A hydraulic travel motor drives a shaft that runs in its own bearing housing. This part joins the motor to the housing and keeps the two in line, so that the motor's splined shaft isn't forced sideways.

Distances run from the motor's mounting face, along the shaft:
- Motor: flange 144 mm square, pilot 125 mm across and 9 mm long, four 13.5 mm holes in the corners on a 160 mm circle. It weighs 13 kg and reaches 194 mm the other way.
- Housing: steel tube, 102 mm outside, beginning at 10 mm.
- A grease nipple stands on the housing at 28 mm; its hexagon is 7 mm wide.
- Peak torque is 1,080 N m.
- The pilot's seat must lie within 0.05 mm of the housing's bore axis.
- The joint holds grease in and mud out.

Yearly need: 40.

Alignment decides how this plate is made. Welding pulls it out of true, so the accurate faces are cut afterwards, in the same set-up that bores the housing.

I laser-cut it from 20 mm S355, which welds to the tube, and face it to 18 mm. The outline is the motor's own 144 mm square. A 125 mm register, 10 mm deep, takes the 9 mm pilot with 1 mm to spare, so the motor seats on its face. The plate has no groove for a seal, and bare metal faces would let grease out and mud in, so the motor is bolted on with sealant under its flange, all round the register. Behind the register 8 mm of plate remain round the tube, for the weld. The back stays about 6 mm clear of the nipple.

Four M12 threads go right through, 1.5 diameters deep. They leave 11.5 mm of steel to the register. Peak torque puts 1,080 / (4 × 0.08 m) = 3.4 kN across each bolt, little for M12.

CAD program (FreeCAD, mm):

```python
"""Motor plate. Its face and register are cut in one set-up with the housing's bore, and aim the motor"""

import math

import FreeCAD as App
import Part
from FreeCAD import Vector

WELD_PLAY = 0.4
HOUSING_D = 102
MOTOR_FLANGE = 144
MOTOR_FLANGE_R = 15
MOTOR_PCD = 160
MOTOR_PILOT_D = 125
MOTOR_PILOT_L = 9
MOTOR_PLATE_T = 18
REGISTER_DEPTH = MOTOR_PILOT_L + 1
LEAD_IN = 1


def rims(shape, diameter, *heights):
    """The circular edges of this diameter at these heights."""
    circles = [e for e in shape.Edges if isinstance(e.Curve, Part.Circle)]
    return [e for e in circles if abs(2 * e.Curve.Radius - diameter) < 0.001 and any(abs(e.Curve.Center.z - z) < 0.001 for z in heights)]


plate = Part.makeBox(MOTOR_FLANGE, MOTOR_FLANGE, MOTOR_PLATE_T, Vector(-MOTOR_FLANGE / 2, -MOTOR_FLANGE / 2, 0))
corners = [e for e in plate.Edges if abs(e.CenterOfMass.z - MOTOR_PLATE_T / 2) < 0.001]
plate = plate.makeFillet(MOTOR_FLANGE_R, corners)
plate = plate.cut(Part.makeCylinder((HOUSING_D + WELD_PLAY) / 2, MOTOR_PLATE_T))
plate = plate.cut(Part.makeCylinder(MOTOR_PILOT_D / 2, REGISTER_DEPTH))
plate = plate.makeChamfer(LEAD_IN, rims(plate, MOTOR_PILOT_D, 0))
for i in range(4):
    angle = math.radians(45 + 90 * i)
    position = Vector(MOTOR_PCD / 2 * math.cos(angle), MOTOR_PCD / 2 * math.sin(angle), 0)
    plate = plate.cut(Part.makeCylinder(12 / 2, MOTOR_PLATE_T, position))

result = plate
Part.show(result)
```
